The front roller of a pool cleaner is driven through two slim gear arms, each closed by this cover. 40,000 a year, used flooded and in grit.

Datum: the joint face at the roller's axis, x along the arm, z into the cover, in mm. Three gears, 30 over the tips, stand at x 0, 27 and 54 and reach z 4. At x 0 a bearing, 12 × 24 × 6, fills z 4.5 to 10.5, and the roller's shaft passes through. At x 27 a bearing, 8 × 16 × 5, sits on the other half's post and must be kept there; its face is at z 2.5 and its inner race is 10.5 across. At x 54 a 12 mm journal passes through and must be guided. Screws, 3.5 × 13 with heads 6.6 × 2.9, go into the other half at (13.5,±18.6) and (68,±16).

The arm passes a hull slot that allows z 8. Within 16 of the roller's axis, z 15 is free. A jammed roller loads a gear with 55 N.

Slot and gears leave little depth, so the cover is a shallow tray 7.5 mm deep in glass-filled PBT, which stays stiff at a 2.8 mm face and 2.4 mm sides. The gears get 0.7 mm beside them and about 1 mm over the tips.

Only the roller's bearing needs more depth. Its boss stands out to z 12.1, inside the free circle, and a 1.6 mm lip holds the bearing in. The seat takes its share of the 55 N directly.

At x 27 a ring reaches down to z 2.6. It keeps the idler's bearing on its post with 0.1 mm of play and, at about 10.2 mm across, meets the inner race only. At x 54 a plain 12.3 mm hole guides the journal.

The screw heads are sunk 2.6 mm and stand only 0.3 mm proud, so they pass the slot. Their recesses, 7 mm across, end only 0.2 mm above the face's inside, so the bosses beneath are 9 mm across at the joint face: they reach 1 mm beyond the recesses all round and join the face there. Bosses of 6.8 mm, 6.9 mm at the recess, would have only that 0.2 mm to join them to the face, and would hang almost wholly on the side wall. The 9 mm bosses still clear the gears by 1.7 mm. The outline narrows from the joint face, where the tool parts.

The part in CadQuery (millimetres):

```python
"""Arm cover."""

import math
import cadquery as cq

CLEAR = 3.8
BEARING_BORE, BEARING_D, BEARING_W, BEARING_GRIP = 12, 24, 6, 0.08
SMALL_BEARING = (8, 16, 5)
PLAIN_BORE = BEARING_BORE + 0.3
FINE_MODULE = 1.5
ARM_TEETH = 18
TOOTH_W = 8
ARM_HALF = 7.5
ARM_STEP = FINE_MODULE * ARM_TEETH
ARM_SCREWS, ARM_MOUNTS = (13.5, 18.6), (68, 16)
JOURNAL_END = TOOTH_W / 2 + 0.5 + BEARING_W


def outline(corners, grow=0.0, z=0.0):
    """A wire at height z through corners (x, y, radius), grown outward."""
    spots = [cq.Vector(x, y, 0) for x, y, _ in corners]
    sense = math.copysign(1, sum(a.cross(b).z for a, b in zip(spots, spots[1:] + spots[:1])))
    lift = cq.Vector(0, 0, z)
    runs = []
    for k, corner in enumerate(corners):
        come = (spots[k] - spots[k - 1]).normalized()
        go = (spots[(k + 1) % len(spots)] - spots[k]).normalized()
        tip = spots[k] + lift + (come + go).cross(cq.Vector(0, 0, sense)) * (grow / (1 + come.dot(go)))
        turn = math.atan2(come.cross(go).z, come.dot(go))
        radius = max(corner[2] + grow * math.copysign(1, turn * sense), 0.3)
        back = radius * math.tan(abs(turn) / 2)
        middle = tip + (go - come).normalized() * (radius / math.cos(turn / 2) - radius)
        runs.append((tip - come * back, middle, tip + go * back))
    edges = []
    for run, after in zip(runs, runs[1:] + runs[:1]):
        edges.append(cq.Edge.makeThreePointArc(*run))
        if (run[-1] - after[0]).Length > 1e-5:
            edges.append(cq.Edge.makeLine(run[-1], after[0]))
    return cq.Wire.assembleEdges(edges)


def prism(corners, start, end, grow=0.0, draft=0.0):
    """A prism from height start to end, its sides opening by the draft."""
    spread = abs(end - start) * math.tan(math.radians(draft))
    wires = [outline(corners, grow, start), outline(corners, grow + spread, end)]
    return cq.Workplane(obj=cq.Solid.makeLoft(wires, True))


def turned(corners, at=(0, 0, 0)):
    """Corners (r, z) of a round piece, revolved about z."""
    return cq.Workplane("XZ").polyline(corners).close().revolve(360, (0, 0), (0, 1)).translate(at)


def posts(points, root, tip, diameter, draft=0.7):
    """Upright bosses or holes with that diameter at their tips."""
    length = abs(root - tip)
    cone = cq.Solid.makeCone(
        diameter / 2,
        diameter / 2 + length * math.tan(math.radians(draft)),
        length,
        cq.Vector(0, 0, tip),
        cq.Vector(0, 0, math.copysign(1, root - tip)),
    )
    return cq.Workplane("XY").pushPoints(points).eachpoint(lambda loc: cone.moved(loc))


def bearing_seat(floor, mouth, diameter=BEARING_D):
    r, way = (diameter - BEARING_GRIP) / 2, math.copysign(0.5, mouth - floor)
    return turned([(0, floor), (r, floor), (r, mouth - way), (r + 0.5, mouth), (0, mouth)])


def arm_plan():
    """x runs from the roller's axis along the arm."""
    half = [(-24, 24, 24), (13, 24, 12), (28, 18.4, 12), (56, 18.4, 8), (65, 21, 5), (73, 21, 5)]
    return [*half, *((x, -y, r) for x, y, r in reversed(half))]


def arm_screws():
    return [(x, s * y) for x, y in (ARM_SCREWS, ARM_MOUNTS) for s in (1, -1)]


def arm_shell():
    inside, boss = TOOTH_W / 2 + 0.7, JOURNAL_END + 1.6
    return (
        prism(arm_plan(), 0, ARM_HALF, 0, -1)
        .cut(prism(arm_plan(), 0, inside, -2.4, -1))
        .union(posts(arm_screws(), inside + 0.5, 0, 9))  # wider than the heads' recesses, so that they join the face
        .union(posts([(0, 0)], inside, boss, BEARING_D + 4.6))
        .cut(bearing_seat(JOURNAL_END, inside))
        .cut(cq.Workplane("XY").circle(10).extrude(boss))
        .cut(cq.Workplane("XY").center(2 * ARM_STEP, 0).circle(PLAIN_BORE / 2).extrude(boss))
    )


rim = SMALL_BEARING[2] / 2 + 0.1

result = (
    arm_shell()
    .union(turned([(3, 6), (3.1, rim), (5.1, rim), (5.2, 6)], (ARM_STEP, 0, 0)))  # keeps the idler's bearing on its post
    .cut(cq.Workplane("XY").pushPoints(arm_screws()).circle(CLEAR / 2).extrude(25))
    .cut(posts(arm_screws(), ARM_HALF + 1, ARM_HALF - 2.6, 7))
)
```
